Design the upper half of a folding arm for a small quadcopter. It carries motor and rotor. Datum in mm: on the hinge axis at motor height, x outward along the arm, y away from the folding side, z up.
- Hinge: a post of up to 2.95 diameter, between hull faces 5.8 apart. The open arm stops against an upright hull wall 3.3 from the hinge axis, square to the direction 150° from x toward y. Behind the hinge this wall is open for the arm's root and the leads, along the wall from 4 on the folding side of the axis to 2.8 on the other.
- Motor: 7 x 16, bonded in, front face at x 44.3, axis at y 2.7, z 0. It gets warm. Its pinion drives a crown gear of 9.5 diameter on the upright rotor axis at (52.4, 2.7); their mesh depends on this part.
- Upper rotor bush: 3 outside, 2 long, underside at z 0.98. The rotor's hub turns above z 6.5.
- Lower half: joins at z -1, with locating holes of 1.05 at (45.6, -2.3) and (45.6, 7.7). Screws come from below, 1.4 x 5 at (23.4, 2.7) with its head seated at z -2.1, and 1.2 x 4 at (59.6, 2.7) with its head seated at z -2.4.
- Two 0.8 leads pass the hinge while the arm folds 120°.
- Lift 0.25 N, torque 2.8 mN m, falls from 1 m.
- 100,000 a year.

The gear mesh decides this part: motor seat and upper bush seat belong in one moulding, so that no joint lies between them. I mould it in ABS, open at z -1.

Two ribs with hollows of 7.03 mm set the can's height and side position, and end stops leave it 0.1 mm each way. The bush presses into a 2.97 mm seat inside a tower that ends at z 6.1, 0.4 mm under the hub.

The beam is 9.2 mm wide with 1.05 mm walls. Its back rises from z 2.8 at the root to z 4.7 to clear the motor and is chamfered on both sides. Each chamfer has three 1 mm slots over the can to let heat out, and they open upward, so the tool needs no slide.

At the hinge, a 5.2 mm hub with a 3.1 mm bore turns on the post. A groove beside it takes the leads as they wind on. Two ribs from the hinge carry bending and guide the leads. Two short dowels locate the lower half.

CAD program (FreeCAD, mm):

```python
"""Arm housing A."""

import math
import FreeCAD as App
import Part
from FreeCAD import Vector

DRAFT = 1  # degrees, on moulded walls; ribs and bores take less
THIN = 1.0  # walls of the gear pods
BEAM_WALL = 1.05  # walls of the arm housings
STOUT = 1.1  # roof over the motor, and the motor's end stops
SCREW_L = 5
PILOT_D = 1.1
SMALL_PILOT_D = 0.9
PILOT_DEEP = SCREW_L + 0.6
BOSS_D = 3.1
PIN_D = 1.0
SWEEP = 30
ARM_L, CRANK = 52.4, 2.7  # rotor axis from the hinge: along the arm, and across it
ARM_W, ARM_H, ARM_FLAT, ARM_SEAM = 9.2, 9.4, 4.0, -1.0
ROOT_R, ROOT_H, ROOT_KINK, SHOULDER = 4.1, 5.6, 8.3, 3.25
HUMP_X, HUMP_RAMP = 13, 1.2
POD_R, POD_TOP, POD_BEVEL = 6.4, 5.2, 1.3
TOWER_D, TOWER_TOP, TOWER_BORE = 5.4, 6.1, 3.7
NOTCH_ANGLE, NOTCH_Z, SPUR_W, SPUR_R, SPUR_TOP = 62, 1.3, 1.8, 5.9, 3.6
UPPER_LUG_D = 2.4
LUG_PIN_L = 1.3
SIDE_LUG_X = 45.6
SIDE_LUG_Y = 5.0
SIDE_LUG_TOP = 2.5
TIP_LUG_D = 4.5
TIP_LUG_R = 7.2
TIP_LUG_TOP = 1.7
VENTS, VENT_X, VENT_PITCH, VENT_W, VENT_Y, VENT_Z = 3, 30, 4.2, 1.0, 2.2, 2.3
SCOOP_X0, SCOOP_X1, SCOOP_Y, SCOOP_Z = 42, 45.2, 2.7, 3.4  # blind step in each upper chamfer, between vents and pod
POST_D = 2.9
PIVOT_HUB_D = 5.2
PIVOT_PLAY = 0.2
ARM_SCREW_X, ARM_SCREW_SEAT = 23.4, -2.1
WAY_W, WAY_END = 1.1, 275  # the motor leads' way past the pivot's hub; its groove ends at this angle
MOTOR_D = 7
MOTOR_L = 16
MOTOR_X = 44.3
CRADLE_PLAY = 0.03  # the motor is bonded into the housing's cradles, which set the mesh
CROWN_TOP = 0.85
SHAFT_D = 1.5
BUSH_D = 3
BUSH_L = 2
BUSH_TIGHT = 0.03
END_PLAY, OIL_FILM = 0.15, 0.02  # the spindle is drawn down on its lower bush, where weight and tooth force put it


def tan(degrees):
    return math.tan(math.radians(degrees))


def polar(r, degrees, about=(0, 0)):
    return about[0] + r * math.cos(math.radians(degrees)), about[1] + r * math.sin(math.radians(degrees))


def rect(x0, x1, y0, y1, r=0):
    return [(x0, y0, r), (x1, y0, r), (x1, y1, r), (x0, y1, r)]


def plan(points, z=0, inset=0):
    """Wire of an outline with rounded corners at height z, drawn in by inset."""
    if sum(a[0] * b[1] - b[0] * a[1] for a, b in zip(points, points[1:] + points[:1])) < 0:
        points = points[::-1]
    corners = []
    for before, here, after in zip(points[-1:] + points[:-1], points, points[1:] + points[:1]):
        p = Vector(here[0], here[1], z)
        u = (p - Vector(before[0], before[1], z)).normalize()
        v = (Vector(after[0], after[1], z) - p).normalize()
        inward = Vector(-u.y - v.y, u.x + v.x, 0) * (1 / (1 + u.dot(v)))
        p = p + inward * inset
        side = math.copysign(1, u.cross(v).z)
        if len(here) > 2 and here[2]:
            r = max(here[2] - side * inset, 0.2)
            reach, centre = r * abs(u.cross(v).z) / (1 + u.dot(v)), p + inward * (side * r)
            corners.append((p - u * reach, centre + (p - centre).normalize() * r, p + v * reach))
        else:
            corners.append((p,))
    edges = []
    for a, b in zip(corners, corners[1:] + corners[:1]):
        if len(a) == 3:
            edges.append(Part.Arc(*a).toShape())
        if (b[0] - a[-1]).Length > 1e-6:
            edges.append(Part.LineSegment(a[-1], b[0]).toShape())
    return Part.Wire(edges)


def block(points, z0, z1, inset=0, draft=DRAFT):
    """A drafted block. A negative draft widens it from z0, for ribs and pockets sized at their tip."""
    return Part.makeLoft([plan(points, z, inset + abs(z - z0) * tan(draft)) for z in (z0, z1)], True, True)


def post(at, d, tip, root, draft=DRAFT, start=0):
    """A round post or drafted hole, d across at the tip and wider toward the root; its seam lies at start degrees."""
    radii = (d / 2, d / 2 + abs(root - tip) * tan(draft))
    cone = Part.makeCone(*(radii if tip < root else radii[::-1]), abs(root - tip), Vector(*at, min(tip, root)))
    cone.rotate(Vector(*at, 0), Vector(0, 0, 1), start)
    return cone


def pin(at, d, z0, z1):
    """A straight pin or hole."""
    return Part.makeCylinder(d / 2, z1 - z0, Vector(*at, z0))


def pilot(at, d, seat, deep):
    """A blind, drafted hole for a tapping screw that comes from below, d across at half its depth."""
    return post(at, d - deep * tan(0.7), seat + deep, seat, 0.7)


def turned(points, at=(0, 0), start=0):
    """A profile (r, z) revolved about an upright axis; its seam lies at start degrees."""
    profile = Part.Face(plan(points))
    profile.rotate(Vector(0, 0, 0), Vector(1, 0, 0), 90)
    profile.rotate(Vector(0, 0, 0), Vector(0, 0, 1), start)
    profile.translate(Vector(*at, 0))
    return profile.revolve(Vector(*at, 0), Vector(0, 0, 1), 360)


def dowels(places, z, length, d=PIN_D):
    """Dowels with a lead-in, hanging from height z"""
    r = d / 2
    return [turned([(radius, z - down) for radius, down in ((0, -0.2), (r, -0.2), (r, length - 0.3), (r - 0.15, length), (0, length))], at)
            for at in places]


ROTOR_AT = (ARM_L, CRANK)
SIDE_LUGS = [(SIDE_LUG_X, CRANK + side * SIDE_LUG_Y) for side in (-1, 1)]
TIP_LUG = (ARM_L + TIP_LUG_R, CRANK)
ARM_SCREW = (ARM_SCREW_X, CRANK)
INBOARD = 180 - SWEEP  # the way from the open arm's hinge to the middle of the hull
ROOT_TOP = ROOT_H / 2
BUSH_Z = CROWN_TOP + END_PLAY - OIL_FILM
WAY_Y = (PIVOT_HUB_D + WAY_W) / 2


def root_angles(inset=0):
    """Where the root's round tail meets the stop shoulder, and where it runs into the flank."""
    kink = Vector(ROOT_KINK, CRANK - ARM_W / 2, 0)
    return (INBOARD - math.degrees(math.acos((SHOULDER - inset) / (ROOT_R - inset))),
            math.degrees(math.atan2(kink.y, kink.x) - math.acos(ROOT_R / kink.Length)))


def beam_outline(z):
    """Wire of root and beam at height z."""
    inset = abs(z - ARM_SEAM) * tan(DRAFT)
    (start, end), half = root_angles(inset), ARM_W / 2 - inset
    shoulder = (tan(SWEEP) * (CRANK + half) - (SHOULDER - inset) / math.cos(math.radians(SWEEP)), CRANK + half)
    points = [polar(ROOT_R - inset, end), (ROOT_KINK - inset * 0.15, CRANK - half), (ARM_L, CRANK - half), (ARM_L, CRANK + half), shoulder, polar(ROOT_R - inset, start)]
    points = [Vector(x, y, z) for x, y in points]
    lines = [Part.LineSegment(a, b).toShape() for a, b in zip(points, points[1:])]
    return Part.Wire([*lines, Part.Arc(points[-1], Vector(inset - ROOT_R, 0, z), points[0]).toShape()])


def hump(inset):
    """The chamfered back of the beam, which houses the motor."""
    z0 = ROOT_TOP - 0.5 * inset
    half, flat = ARM_W / 2 - inset - abs(z0 - ARM_SEAM) * tan(DRAFT), ARM_FLAT / 2 - 0.35 * inset
    return Part.makeLoft([
        plan(rect(HUMP_X + 1.2 * inset, ARM_L - 2 * inset, CRANK - half, CRANK + half), z0),
        plan(rect(HUMP_X + HUMP_RAMP + 1.2 * inset, ARM_L - 2 * inset, CRANK - flat, CRANK + flat), ARM_H / 2 - (STOUT if inset else 0)),
    ], True, True)


def pod(inset):
    """The upper half of the drum round the gears."""
    end = POD_TOP - inset
    r, bevel = POD_R - inset, POD_BEVEL - 0.55 * inset
    waist = r - abs(end - ARM_SEAM) * tan(DRAFT)
    # Wall and cap meet where the rounding starts: the wall's seam lies in the beam, the cap's in the notch
    lean = math.atan2(r - waist, end - bevel - ARM_SEAM)
    reach = 1.2 * math.tan(math.pi / 8 - lean / 2)
    rim = (waist + reach * math.sin(lean), end - bevel - reach * math.cos(lean))
    wall = turned([(0, ARM_SEAM), (r, ARM_SEAM), rim, (0, rim[1])], ROTOR_AT, 180)
    cap = turned([(0, rim[1]), rim, (waist, end - bevel, 1.2), (waist - bevel, end, 1.2), (0, end)], ROTOR_AT)
    return wall.fuse(cap)


def pod_notch(inset):
    """The outboard sector of the pod is cut down round the tower."""
    sector = [ROTOR_AT, polar(12, -NOTCH_ANGLE, ROTOR_AT), polar(24, 0, ROTOR_AT), polar(12, NOTCH_ANGLE, ROTOR_AT)]
    return block(sector, NOTCH_Z - inset, 8, -inset, -2)


def arm_room():
    """The room in the housing, open at the seam"""
    wall = BEAM_WALL
    low, high = CRANK - ARM_W / 2 + wall, CRANK + ARM_W / 2 - wall
    room = pod(THIN).cut(pod_notch(THIN))
    # The leads run straight past the pivot's hub into the hull; as the arm folds they wind onto the hub, in this groove
    edge = WAY_Y + WAY_W / 2
    groove = [(0.7, edge), (-0.9, edge), (-1.6, edge + 0.5), (-7, edge + 0.5), polar(9, 200), polar(9, 240), polar(7, WAY_END), polar(1.5, WAY_END), (0.5, 1.5), (3.6, 1.5), (3.6, low - 0.9)]
    for part in (
        block([(HUMP_X + 3, low), (HUMP_X + 3, high), (1.2, high), *groove, (ROOT_KINK - 0.15, low)], ARM_SEAM, ROOT_TOP - THIN),
        block(rect(HUMP_X + 1.2 * wall - 0.06, ARM_L - 2 * wall + 0.06, low, high), ARM_SEAM, ROOT_TOP - 0.5 * wall),
        hump(wall),
    ):
        room = room.fuse(part).removeSplitter()
    return room


def motor_ribs(room):
    """Two cradles and two end stops for the motor, cut from an arm's room"""
    rear, front = VENT_X + VENT_PITCH / 2, VENT_X + 2.5 * VENT_PITCH
    for x0, x1 in ((rear - THIN / 2, rear + THIN / 2), (front - THIN / 2, MOTOR_X + 0.1 + STOUT)):
        room = room.cut(block(rect(x0, x1, CRANK - 5, CRANK + 5), 1.8, 5, draft=0))
    for x in (MOTOR_X - MOTOR_L - 0.1 - STOUT, MOTOR_X + 0.1):
        room = room.cut(block(rect(x, x + STOUT, CRANK - 5, CRANK + 5), 2.5, 5, draft=0))
    start, end = MOTOR_X - MOTOR_L + 1, MOTOR_X + 0.1
    barrel = Part.makeCylinder((MOTOR_D + CRADLE_PLAY) / 2, end - start)
    barrel.Placement = App.Placement(Vector(start, CRANK, 0), App.Rotation(Vector(0, 1, 0), 90))
    return room.fuse(barrel).removeSplitter()


def vents():
    slots = []
    for k in range(VENTS):
        for way in (-1, 1):
            x = VENT_X + k * VENT_PITCH
            slots.append(block(rect(x - VENT_W / 2, x + VENT_W / 2, CRANK + way * VENT_Y, CRANK + way * (ARM_W / 2 + 0.1)), VENT_Z, 5, draft=0))
    return slots


def lugs(tip_end, side_end, side_d):
    """Lugs at the pod's tip and the beam's sides, their seams turned into the housing"""
    return [turned([(0, ARM_SEAM), (d / 2, ARM_SEAM), (d / 2 - abs(end - ARM_SEAM) * tan(DRAFT), end, edge), (0, end)], at, start)
            for at, d, end, edge, start in ((TIP_LUG, TIP_LUG_D, tip_end, 0.2, 180),
                                            (SIDE_LUGS[0], side_d, side_end, 0.4, 90),
                                            (SIDE_LUGS[1], side_d, side_end, 0.4, -90))]


def make_arm_housing():
    """For the front right and the rear left arm."""
    room = motor_ribs(arm_room())
    room = room.cut(post(ROTOR_AT, TOWER_D - 0.1, BUSH_Z + 0.2, 6, 0.6))
    room = room.cut(pin((0, 0), PIVOT_HUB_D, ARM_SEAM, 3))
    for y, end in ((WAY_Y - (WAY_W + THIN) / 2 - 0.1, ARM_SCREW_X), (WAY_Y + (WAY_W + THIN) / 2 + 0.05, HUMP_X + 2)):  # ribs carry the root's bending and flank the leads
        room = room.cut(block(rect(0, end, y - THIN / 2, y + THIN / 2), ARM_SEAM, 5, draft=-0.6))
    room = room.cut(post(ARM_SCREW, BOSS_D, ARM_SEAM, 5, start=210)).removeSplitter()

    housing = Part.makeLoft([beam_outline(ARM_SEAM), beam_outline(ROOT_TOP)], True, True)
    housing = housing.fuse(hump(0)).removeSplitter()
    housing = housing.fuse(pod(0)).removeSplitter()
    housing = housing.cut(pod_notch(0))
    for part in (
        turned([(0, 1), (TOWER_D / 2 + 0.09, 1), (TOWER_D / 2, TOWER_TOP, 0.4), (0, TOWER_TOP)], ROTOR_AT),
        block(rect(ARM_L + 2, ARM_L + SPUR_R, CRANK - SPUR_W / 2, CRANK + SPUR_W / 2, 0.6), 1, SPUR_TOP),
        *lugs(TIP_LUG_TOP, SIDE_LUG_TOP, UPPER_LUG_D),
    ):
        housing = housing.fuse(part).removeSplitter()
    housing = housing.cut(room)
    for slot in vents():
        housing = housing.cut(slot)
    for way in (-1, 1):
        housing = housing.cut(block(rect(SCOOP_X0, SCOOP_X1, CRANK + way * SCOOP_Y, CRANK + way * ARM_W / 2), SCOOP_Z, ARM_H / 2, draft=-3))
    housing = housing.cut(turned([
        (0, 0), (TOWER_BORE / 2 + 0.25, 0), (TOWER_BORE / 2, BUSH_Z + 0.2), ((BUSH_D - BUSH_TIGHT) / 2, BUSH_Z + 0.2), ((BUSH_D - BUSH_TIGHT) / 2, BUSH_Z + BUSH_L),
        (SHAFT_D / 2 + 0.4, BUSH_Z + BUSH_L), (SHAFT_D / 2 + 0.4, 7), (0, 7)], ROTOR_AT, 180))
    housing = housing.cut(pin((0, 0), POST_D + PIVOT_PLAY, -2, 4))
    housing = housing.cut(pilot(ARM_SCREW, PILOT_D, ARM_SCREW_SEAT, PILOT_DEEP))
    housing = housing.cut(pin(TIP_LUG, SMALL_PILOT_D, ARM_SEAM, 3))
    for dowel in dowels(SIDE_LUGS, ARM_SEAM, LUG_PIN_L):
        housing = housing.fuse(dowel)
    return housing.removeSplitter()


result = make_arm_housing()
Part.show(result)
```
